Two stays keep the mast of a glass lifting cart from leaning toward its load, and this is one of them. It is bolted with M10 at both ends to ears 5 mm thick whose faces lie in one plane, with the holes 772 mm apart; from its hole the upper ear reaches 26 mm along the stay, and the lower one 21 mm. If the stays alone held the loaded mast, each would be pulled with 7.5 kN, and jolts can push it too. It stands in the rain, and 300 are needed a year.

A flat bar would take the pull but buckle easily when pushed. A tube of 25 × 2 mm does both: 7.5 kN on 145 mm² is 52 MPa, and the round tube by itself would buckle at about 33 kN.

To bolt it flat against the ears I press the tube's own ends flat instead of welding lugs on. Each flat is 4 mm thick and 38 mm wide. With an 11 mm hole, (38 − 11) × 4 = 108 mm² remains, or 69 MPa. Just beyond the ear, bending counts for more. The middle of the flat lies 2 + 2.5 = 4.5 mm beside the middle of the ear, so the pull bends the joint with 7.5 kN × 4.5 mm = 34 N·m. The flat takes about half of it: 17 N·m over 38 × 4² / 6 = 101 mm³ is 168 MPa, and the pull itself adds 7.5 kN / (38 × 4 mm²) = 49 MPa. S235 carries these 217 MPa, but with little to spare. A push bends the flats as much, and they begin to yield at about 8 kN, long before the round tube buckles.

The flat runs 35 mm inward from the hole, so the round part begins clear of both ears, and 17 mm outward to the end.

The part is zinc plated. Pressed ends would trap the bath, so a 5 mm hole near each end lets it drain. The zinc hardly reaches the inside through such small holes, and rain that ran in would stand below the lower one. So once the tube is drained and dry, cavity wax must be sprayed in through the holes, and both closed with plastic plugs.

CAD program (FreeCAD, mm):

```python
"""Brace. A tube with both ends pressed flat."""

import math
import FreeCAD as App
import Part
from FreeCAD import Vector

BRACE_D, BRACE_WALL, BRACE_L, BRACE_END, BRACE_FLAT = 25, 2, 772, 17, 52
CLEAR = {3: 3.4, 4: 4.5, 5: 5.5, 6: 6.6, 8: 9, 10: 11, 12: 13.5}
FRONT, UP = Vector(0, 1, 0), Vector(0, 0, 1)


def slot(width, height, z):
    """The outline of a slot along x, by its overall size."""
    x, r = (width - height) / 2, height / 2
    a, b, c, d = Vector(-x, -r, z), Vector(x, -r, z), Vector(x, r, z), Vector(-x, r, z)
    return Part.Wire([
        Part.LineSegment(a, b).toShape(),
        Part.Arc(b, Vector(x + r, 0, z), c).toShape(),
        Part.LineSegment(c, d).toShape(),
        Part.Arc(d, Vector(-x - r, 0, z), a).toShape(),
    ])


def rod(d, start, end, z):
    """A rod from front to rear at height z."""
    return Part.makeCylinder(d / 2, end - start, Vector(0, start, z), FRONT)


half, bore = BRACE_L / 2 + BRACE_END, BRACE_D - 2 * BRACE_WALL
flat_w, flat_at = math.pi * (BRACE_D - BRACE_WALL) / 2 + BRACE_WALL, half - BRACE_FLAT
round_at = flat_at - 1.2 * BRACE_D


def body(wall):
    """The round length and the two necks, smaller by wall."""
    width, height = BRACE_D - wall + 0.02, BRACE_D - wall
    tube = Part.Face(slot(width, height, -round_at)).extrude(UP * (2 * round_at))
    neck = Part.makeLoft([
        slot(width, height, round_at),
        slot(flat_w - wall, 2 * BRACE_WALL - wall, flat_at),
    ], True, True)
    return tube.multiFuse([neck, neck.mirror(Vector(0, 0, 0), UP)])


flat = Part.Face(slot(flat_w, 2 * BRACE_WALL, flat_at)).extrude(UP * BRACE_FLAT)
brace = body(0).cut(body(2 * BRACE_WALL - 0.02))
brace = brace.multiFuse([flat, flat.mirror(Vector(0, 0, 0), UP)])

for side in (1, -1):
    brace = brace.cut(rod(CLEAR[10], -bore, bore, side * BRACE_L / 2))
    brace = brace.cut(rod(5, -BRACE_D, 0, side * (round_at - BRACE_D)))  # drains the plating bath

result = brace
Part.show(result)
```
